Dust enters a robot vacuum's bin through an upright chimney. When the fan stops, or the bin is carried to the waste, nothing may fall back down it.

Datum: the centre of the chimney's mouth, which faces up.

1. Mouth 77 x 8 mm, with a flat rim 1.8 mm wide.
2. Three pegs stand 9.2 mm ahead of the centre, at -28, 0 and 28 mm along the mouth. Each has a neck 3.3 mm in diameter and 0.6 mm high under a 3.7 mm bead. The necks start level with the rim.
3. Air rises at 5.5 l/s with grit and hair, and the suction available is about 700 Pa. The closure may use only a small part of it.
4. It opens to about 50 degrees at every start, for years.
5. 100,000 a year.

The closure has to open on very little pressure and shut by itself. A flat sheet that is its own hinge does both, with no pin for hair to wind round. Silicone of 0.5 mm stays supple and does not take a set in a bin that is mostly shut.

The sheet is 82 x 20 mm and weighs about 0.9 g. Over the 610 mm² mouth that weight equals some 14 Pa, a small part of the 700 available. Bending the sheet at its root takes far more. Silicone of about 2.5 MPa gives it a stiffness of 2.5 x 82 x 0.5³ / 12 = 2.1 N mm². The air pushes 7.3 mm behind the beads' edge, so a turn of 50 degrees (0.87 rad) takes about 2 x 2.1 x 0.87 / 7.3² = 0.07 N, or some 110 Pa. With the weight that is over a sixth of the 700. The figure is rough, so the loss at 5.5 l/s is to be tested. If it is too great, a 0.3 mm sheet bends at about a fifth of the pressure. It covers the mouth by 2.5 mm at each end and by 2.2 mm at the free edge, so it rests on the rim.

Three 3.1 mm holes stretch over the beads and grip the 3.3 mm necks. The sheet fits under the beads without being crushed. Flat shape and plain holes make it a single die-cut. Its corners are rounded to 3 mm.

The model, in CadQuery:

```python
"""Flap, lying shut. The origin is the middle of its underside, 3.8 mm ahead of the mouth's centre; ahead is -y.

FLAP_Y and FLAP_PEGS count from the robot's centre, from which the mouth's centre lies at y = -20.6.
"""

import cadquery as cq

FLAP = (82, 20, 0.5)
FLAP_Y = -24.4
FLAP_PEGS = [(x, -29.8) for x in (-28, 0, 28)]

FLAP_HOLE = 3.1

flap = (
    cq.Workplane("XY")
    .box(*FLAP, centered=(True, True, False))
    .edges("|Z")
    .fillet(3)
    .pushPoints([(x, y - FLAP_Y) for x, y in FLAP_PEGS])
    .circle(FLAP_HOLE / 2)
    .cutBlind(FLAP[2])
)

result = flap
```
